Keep a battery pack from rattling in the sealed pod of a pool cleaner. The pack weighs 155 g and is 70 mm long and 19 mm wide. It stands in a close cradle, so only upward movement is left to stop. Its top is the round back of a cell, 9.5 mm in radius.

With the highest line of that cell as datum, the flat plastic lid is 7.3 mm above it once the pod is closed. A metal bracket under the lid ends 14.5 mm to one side of the pack's middle. The part is fitted to the lid before closing. The pod is dry inside. We close 50,000 pods a year.

The gap varies with the pack and the mouldings, so a soft pad suits it better than a rib in the lid.

The pad is foam, 10 mm thick, and the lid squeezes it to 7.3 mm, or 27%, over the crest of the cell. It gives way round the curve and touches over a width of about 13 mm.

At 60 x 16 mm it stays inside the pack's outline and 6.5 mm clear of the bracket. If it is stuck on 2° askew, its corners come 1 mm nearer: it is still inside the outline, and 5.5 mm clear. The corners have a 2 mm radius.

It is a plain outline in sheet of one thickness, so a steel-rule die cuts it in one stroke.

The part in CadQuery (millimetres):

```python
"""Battery pad, not yet squeezed. z = 0 is its lower face, 2.7 mm below the cell's highest line; the upper face goes on the lid."""

import cadquery as cq

PAD_L, PAD_W, PAD_T = 60, 16, 10

pad = cq.Workplane("XY").box(PAD_L, PAD_W, PAD_T, centered=(True, True, False)).edges("|Z").fillet(2)

result = pad
```
